- Lifting rotor for a 79 g toy quadcopter with four of them; this one turns clockwise seen from above and blows down. Two per craft, 200,000 a year.
- Motor above it, shaft pointing down: 1 mm plain shaft, 4 mm long. Datum: the motor's front face.
- Hover: 0.21 N at about 21,500 rpm, before a tenth is lost to the panel above. Full: 0.32 N at 26,500 rpm, for no more than 1.7 N mm.
- Room: a 56 mm square panel above sets the diameter. When the craft folds, its body comes within 5.5 mm of the motor's face.
- Folded, two neighbouring propellers cross about 14 mm from their centres, their blades' middles 9.9 mm apart.
- It will hit walls and furniture, and owners replace it by hand.

Hover power falls as the disc grows, so the propeller takes nearly all the panel allows: 55 mm. It has two blades, because they must be parked to pass their neighbours when folded. The widest chord is 7 mm, 14 mm out, which fits the 9.9 mm spacing at the crossing.

The blade angle falls from 30° at the root to 13° at the tip, as the speed rises outward. The sections are cambered and have blunt 0.5 mm edges, which fill well in the mould and are kinder to fingers.

PP bends in a crash where a stiffer plastic would snap. The hub is 4 mm across and 4.5 mm long; 0.3 mm off the motor, it ends 4.8 mm from the motor's face, and the raised letter on its end reaches 5.0 mm, inside the 5.5 mm. Its blind bore has three flats round a 0.9 mm circle that grip the 1 mm shaft. Thrust presses the bore's floor onto the shaft's end, so flight keeps it seated.

The craft's two anticlockwise propellers are this one's mirror image, and without a mark an owner couldn't tell which is which; on the wrong motor it pushes the craft down and tips it over at take-off. So the hub's lower end has a raised A, 2 mm high and 0.2 mm proud, and the mirror part's designer is asked for a B of the same size. A new propeller takes the letter of the one across the craft, which turns the same way.

CAD program (FreeCAD, mm):

```python
"""Propeller CW. Origin: the middle of the hub, z up; the motor's front face lies at z = 2.55."""

import math
import FreeCAD as App
import Part
from FreeCAD import Vector

LEAD_IN = 0.3
SHAFT_OUT = 4
BLADE = ((1.2, 2.6, 30, 0.5), (3.5, 3.8, 27, 0.55), (6.5, 5.4, 24, 0.55), (10, 6.6, 21, 0.55), (14, 7, 18.5, 0.5),
         (18, 6.7, 16.5, 0.5), (22, 5.6, 15, 0.45), (25, 4.1, 14, 0.4), (26.7, 2.5, 13.5, 0.3), (27.5, 0.9, 13, 0.1))
BLADE_EDGE, BLADE_HOLLOW = 0.5, 0.1  # blunt edges
HUB, HUB_L, HUB_GAP = 4, 4.5, 0.3
HUB_BORE, HUB_FLATS = 1.2, 0.9  # three crush flats grip the shaft
LETTER, PROUD = 2, 0.2  # tells this propeller from its mirror image


def prism(outline, z, height):
    """An upright prism from its outline of x and y, standing on z."""
    points = [Vector(x, y, z) for x, y in outline]
    return Part.Face(Part.makePolygon(points + points[:1])).extrude(Vector(0, 0, height))


hand = -1

sections = []
for radius, chord, angle, crown in BLADE:
    y, z = hand * chord / 2 * math.cos(math.radians(angle)), chord / 2 * math.sin(math.radians(angle))
    edge = BLADE_EDGE / 2
    a, b = Vector(radius, y, z + edge), Vector(radius, -y, edge - z)
    c, d = Vector(radius, -y, -edge - z), Vector(radius, y, z - edge)
    sections.append(Part.Wire([
        Part.Arc(a, Vector(radius, 0, edge + crown), b).toShape(),
        Part.makeLine(b, c),
        Part.Arc(c, Vector(radius, 0, crown * BLADE_HOLLOW * 2 - edge), d).toShape(),
        Part.makeLine(d, a),
    ]))
blade = Part.makeLoft(sections, True, False, False, 8)

propeller = Part.makeCylinder(HUB / 2, HUB_L, Vector(0, 0, -HUB_L / 2))
propeller = propeller.makeFillet(LEAD_IN, [e for e in propeller.Edges if e.BoundBox.ZMax < 0])
propeller = propeller.multiFuse([blade, blade.rotated(Vector(0, 0, 0), Vector(0, 0, 1), 180)]).removeSplitter()

# blind bore: the thrust presses its floor onto the shaft's end
depth = SHAFT_OUT - HUB_GAP
floor = HUB_L / 2 - depth
corner = HUB_FLATS / 2 / math.cos(math.pi / 3)
triangle = [(corner * math.cos(math.radians(t)), corner * math.sin(math.radians(t))) for t in (0, 120, 240)]
bore = Part.makeCylinder(HUB_BORE / 2, depth, Vector(0, 0, floor)).common(prism(triangle, floor, depth))
propeller = propeller.cut(bore)
propeller = propeller.cut(Part.makeCone(0, HUB_FLATS, HUB_FLATS, Vector(0, 0, HUB_L / 2 - HUB_FLATS)))

# raised A on the lower end; the mirror part needs a B
bottom = -HUB_L / 2 - PROUD
letter = prism([(-0.45 * LETTER, -LETTER / 2), (0.45 * LETTER, -LETTER / 2),
                (LETTER / 8, LETTER / 2), (-LETTER / 8, LETTER / 2)], bottom, PROUD)
letter = letter.cut(prism([(-LETTER / 4, -LETTER / 2), (LETTER / 4, -LETTER / 2), (0, LETTER / 4)], bottom, PROUD))
bar = Part.makeBox(0.45 * LETTER, LETTER / 6, PROUD, Vector(-0.45 * LETTER / 2, -LETTER / 6 - LETTER / 12, bottom))
letter = letter.fuse(bar).removeSplitter()
propeller = propeller.fuse(letter).removeSplitter()

result = propeller
Part.show(result)
```
